At the end of a robot's forearm the wrist sits in a fork. The fork's root has a round hole of 45 mm, through which a driver reaches the screws of the joint behind. The hole needs a lid, which also carries the wrist's rubber end stop.

Take the hole's centre as origin, y across the fork and z up. The root is flat for 23.5 mm to each side; beyond that the corners curve into the fork's arms. Two M3 threads are at (15.8, 22.5) and (-15.8, -22.5). The rubber block is 12 mm wide and 56 mm high, centred, and is glued on. When the wrist overruns, it presses on the block at z = 22 or -22, 10 mm above the lid, with 380 N toward the lid and 220 N along it, toward the centre.

Dry air, IP30, white castings around it. The lid comes off for repairs. Yearly need: 1,500.

The lid has to back the rubber block over its full height, so it is 56 mm high. Its width is 46.4 mm, which keeps it 0.3 mm inside the flat part of the root on each side; wider, it would ride up on the curved corners.

The stop's 380 N looks like a lot for a 2 mm sheet over a 45 mm hole. The 220 N acts 10 mm above the lid and shifts the load inward to z = 22 - 220 × 10 / 380 = 16. That is still only about 6 mm from the hole's edge at 22.5, so the nearer edge takes most of it and the sheet bends little. The 220 N along the plate is spread over 12 × 56 mm of glue, 0.33 MPa.

Mild steel suits this, painted white to match. The outline has 3 mm corners and two 3.4 mm holes that stand clear of the block, so the lid comes off with the rubber still on it. Laser cutting makes it in one step from flat sheet.

The part in build123d (millimetres):

```python
"""Fork plate: the lid, drawn flat from the hole's centre. Its x is the brief's y (across the fork), its y is the brief's z (up), and z = 0 lies on the root."""

import math
from build123d import *

ELBOW_OFFSET = 50
CLEARANCE = {2.5: 2.9, 3: 3.4, 4: 4.5, 5: 5.5, 8: 9}
FORK_X = 210
LID_T = 2
X, Y, Z = Vector(1, 0, 0), Vector(0, 1, 0), Vector(0, 0, 1)


def seat(point, way):
    """A place on a face: z points out of the face, x lies along the forearm's x, which points forward, or along its y on faces that look forward or back."""
    return Location(Plane(point, x_dir=Y if abs(way.X) > 0.01 else X, z_dir=way))


def oblong(u0, u1, v0, v1, r):
    return [(u0 + r, v0 + r, r), (u1 - r, v0 + r, r), (u1 - r, v1 - r, r), (u0 + r, v1 - r, r)]


def outline(circles, inset=0):
    """The face inside tangents and arcs that run round the circles."""
    rounds = [(Vector(u, v), r - inset) for u, v, r in circles]
    pairs = list(zip(rounds, rounds[1:] + rounds[:1]))
    normals = [math.atan2((q - p).Y, (q - p).X) - math.acos((r - s) / (q - p).length) for (p, r), (q, s) in pairs]
    touch = lambda p, r, a: p + Vector(math.cos(a), math.sin(a)) * r
    edges = []
    for k, ((p, r), (q, s)) in enumerate(pairs):
        a, b = normals[k - 1], normals[k]
        sweep = (b - a) % math.tau if r > 0 else -((a - b) % math.tau)
        edges += [Edge.make_three_point_arc(touch(p, r, a), touch(p, r, a + sweep / 2), touch(p, r, b)), Edge.make_line(touch(p, r, b), touch(q, s, b))]
    return Face(Wire(edges))


FORK_PLATE_SEATS = [seat((FORK_X, 0, ELBOW_OFFSET), X) * Rot(0, 0, a) * Pos(27.5, 0) for a in (55, 235)]


def flat_points(face, seats):
    return [tuple((face.inverse() * s).position)[:2] for s in seats]


FORK_END = seat((FORK_X, 0, ELBOW_OFFSET), X)
shape = outline(oblong(-23.2, 23.2, -28, 28, 3))
thickness = LID_T
holes = flat_points(FORK_END, FORK_PLATE_SEATS)
d = CLEARANCE[3]

with BuildPart() as blank:
    extrude(shape, amount=thickness, dir=Z)
    if holes:
        with Locations(*holes):
            Hole(d / 2)

result = blank.part
```
